Cover for a motor drive's circuit board, 20,000 a year. Origin at a corner of the heat sink's top face: x from the terminal edge, y from the switch end, z up. Sizes in mm.

The sink is 97 × 150; its own side plate closes the drive from x 93, up to z 30. M4 mounting heads, 8 across, sit against that plate at y 3 and 147, z 14. The sink has M3 holes at (51.1, 3.2) and (51.1, 146.8). Sink and cover are both anodised.

The board spans x 1.5 to 91.2, y 9 to 141; parts reach z 25.6. Through the terminal side come plugs: y 31.5 to 96.3, z 7.6 to 18.7, and y 97.8 to 128.2, z 7.6 to 22.6. Two 3 mm lamps there: y 20.5 and 26.5, z 11.6. Controls at the switch end: x 49.3 to 80.1, z 7.6 to 19.1.

Earth it to the sink; keep it stiff.

The sink's side plate already closes one side, so the cover needs a top and three walls. It is stamped and bent from 1 mm 5052-H32, which takes the 1 mm inside bends.

Over its end walls it is 135.5 mm long, which leaves 0.25 mm to the M4 heads at each end. At 29 mm high it clears the tallest parts by 2.4 mm and stays below the side plate.

One 25 mm wide tab at each end lies on the sink under an M3 screw, and that screw joint is also the earth path. Anodising insulates, so a serrated washer, 6 mm across, goes under each screw head and cuts through to the cover's metal; the screw carries the earth on into the sink, whose M3 threads must be bare. Beside the tabs the walls stop 0.2 mm above the sink, so only the tabs bear.

The long edge beside the side plate would be a free sheet edge. A lip bent 10 mm down stiffens it, hidden behind the plate.

One stepped window takes all the plugs with 0.5 mm round them, and the controls share another. The lamps have 3.2 mm holes. Slits 1 mm wide and corner reliefs keep the bends from tearing.

CAD program (CadQuery, mm):

```python
"""Drive cover."""

import cadquery as cq

BOARD_T = 1.6
SINK_L = 150
FIN_FIRST = 8.2
FIN_PITCH = 6.6
HOOD_W, HOOD_L, HOOD_H, HOOD_T, HOOD_R, HOOD_GAP = 92.7, 135.5, 29, 1, 1, 0.2
HOOD_Y = (SINK_L - HOOD_L) / 2
TAB_W, TAB_R, TAB_SCREW_IN, RELIEF_W = 25, 1, 3.2, 1
LIP_H, LIP_IN = 10, 5  # stiffens the cover's edge along the side plate
M3_CLEAR = 3.4


def between_fins(k):
    return FIN_FIRST + (k + 0.5) * FIN_PITCH


TAB_X = between_fins(6)
TAB_SCREWS = [(TAB_X, TAB_SCREW_IN), (TAB_X, SINK_L - TAB_SCREW_IN)]
STANDOFF_H = 6
PCB_TOP = STANDOFF_H + BOARD_T
LAMP_YS = (20.5, 26.5)
LAMP_H = 4
LAMP_HOLE = 3.2
POWER = dict(pitch=5.08, ends=2, depth=12, height=8.6, pin_x=10, pin=1, hole=1.4, nose=8, out=12, plug_ends=0, plug_h=15, screw=3, head=3.8)
SIGNAL = dict(pitch=3.81, ends=1.4, depth=9.2, height=7.2, pin_x=8, pin=0.8, hole=1.2, nose=6.4, out=9, plug_ends=0.8, plug_h=11.1, screw=2, head=2.8)
TERMINALS = {"power": (POWER, 6, 113), "encoder": (SIGNAL, 6, 84.5), "command": (SIGNAL, 6, 60.1), "status": (SIGNAL, 4, 39.5)}  # series, poles, y
WINDOW_PLAY, WINDOW_R = 0.5, 0.5
PORT_X, PORT_Z = (48.8, 80.6), (PCB_TOP - WINDOW_PLAY, PCB_TOP + 12)  # for the switches and the serial socket


def terminal_window():
    """(y, z) round the stepped window for the four terminal plugs."""
    (power, poles, y), (signal, last_poles, last_y) = TERMINALS["power"], TERMINALS["status"]
    step, end = (y + side * (poles * power["pitch"] / 2 + WINDOW_PLAY) for side in (-1, 1))
    start = last_y - (last_poles * signal["pitch"] + signal["plug_ends"]) / 2 - WINDOW_PLAY
    sill, low, high = PCB_TOP - WINDOW_PLAY, PCB_TOP + signal["plug_h"] + WINDOW_PLAY, PCB_TOP + power["plug_h"] + WINDOW_PLAY
    return [(start, sill), (end, sill), (end, high), (step, high), (step, low), (start, low)]


def block(corner, size):
    """A box from its low corner."""
    return cq.Workplane("XY", origin=corner).box(*size, centered=False)


bend = HOOD_R + HOOD_T

# one end of the cover, from the tab to the middle of the top
cover = (
    cq.Workplane("YZ")
    .moveTo(0, 0)
    .lineTo(HOOD_Y - HOOD_R, 0)
    .tangentArcPoint((bend, bend))
    .lineTo(HOOD_Y + HOOD_T, HOOD_H - bend)
    .tangentArcPoint((HOOD_R, HOOD_R))
    .lineTo(SINK_L / 2, HOOD_H - HOOD_T)
    .lineTo(SINK_L / 2, HOOD_H)
    .lineTo(HOOD_Y + bend, HOOD_H)
    .tangentArcPoint((-bend, -bend))
    .lineTo(HOOD_Y, bend)
    .tangentArcPoint((-HOOD_R, -HOOD_R))
    .lineTo(0, HOOD_T)
    .close()
    .extrude(HOOD_W)
)
for x0, x1 in ((0, TAB_X - TAB_W / 2), (TAB_X + TAB_W / 2, HOOD_W)):
    cover = cover.cut(block((x0, 0, 0), (x1 - x0, SINK_L, bend)))
cover = cover.edges("|Z").edges("<Y").fillet(TAB_R)

# beside the tabs, the end walls come down to the heat sink
for x0, x1 in ((0, TAB_X - TAB_W / 2 - RELIEF_W), (TAB_X + TAB_W / 2 + RELIEF_W, HOOD_W)):
    cover = cover.union(block((x0, HOOD_Y, HOOD_GAP), (x1 - x0, HOOD_T, bend)))
cover = cover.mirror("XZ", (0, SINK_L / 2, 0), union=True)

# corner reliefs
cover = cover.cut(block((0, 0, HOOD_H - bend - RELIEF_W / 2), (bend + RELIEF_W / 2, SINK_L, HOOD_H)))

side = (
    cq.Workplane("XZ", origin=(0, HOOD_Y + bend + RELIEF_W / 2, 0))
    .moveTo(0, HOOD_GAP)
    .lineTo(0, HOOD_H - bend)
    .tangentArcPoint((bend, bend))
    .lineTo(2 * bend, HOOD_H)
    .lineTo(2 * bend, HOOD_H - HOOD_T)
    .lineTo(bend, HOOD_H - HOOD_T)
    .tangentArcPoint((-HOOD_R, -HOOD_R))
    .lineTo(HOOD_T, HOOD_GAP)
    .close()
    .extrude(-(HOOD_L - 2 * bend - RELIEF_W))
)
cover = cover.union(side)

# below the bend, the side wall closes the corners
cover = cover.union(
    block(
        (0, HOOD_Y + HOOD_T + HOOD_GAP, HOOD_GAP),
        (HOOD_T, HOOD_L - 2 * (HOOD_T + HOOD_GAP), HOOD_H - bend - RELIEF_W / 2 - HOOD_GAP),
    )
)

# the lip lies between two relief slits
cover = cover.cut(
    block(
        (HOOD_W - bend, HOOD_Y + LIP_IN - RELIEF_W, HOOD_H - HOOD_T),
        (bend, HOOD_L - 2 * (LIP_IN - RELIEF_W), HOOD_T),
    )
)
lip = (
    cq.Workplane("XZ", origin=(0, HOOD_Y + LIP_IN, 0))
    .moveTo(HOOD_W - 2 * bend, HOOD_H)
    .lineTo(HOOD_W - bend, HOOD_H)
    .tangentArcPoint((bend, -bend))
    .lineTo(HOOD_W, HOOD_H - LIP_H)
    .lineTo(HOOD_W - HOOD_T, HOOD_H - LIP_H)
    .lineTo(HOOD_W - HOOD_T, HOOD_H - bend)
    .tangentArcPoint((-HOOD_R, HOOD_R))
    .lineTo(HOOD_W - 2 * bend, HOOD_H - HOOD_T)
    .close()
    .extrude(-(HOOD_L - 2 * LIP_IN))
)
cover = cover.union(lip)

window = cq.Workplane("YZ").polyline(terminal_window()).close().extrude(HOOD_T).edges("|X").fillet(WINDOW_R)
lamps = cq.Workplane("YZ").pushPoints([(y, PCB_TOP + LAMP_H) for y in LAMP_YS]).circle(LAMP_HOLE / 2).extrude(HOOD_T)
port = (
    block((PORT_X[0], HOOD_Y, PORT_Z[0]), (PORT_X[1] - PORT_X[0], HOOD_T, PORT_Z[1] - PORT_Z[0]))
    .edges("|Y")
    .fillet(WINDOW_R)
)
screws = cq.Workplane("XY").pushPoints(TAB_SCREWS).circle(M3_CLEAR / 2).extrude(bend)
cover = cover.cut(window).cut(lamps).cut(port).cut(screws)

result = cover
```
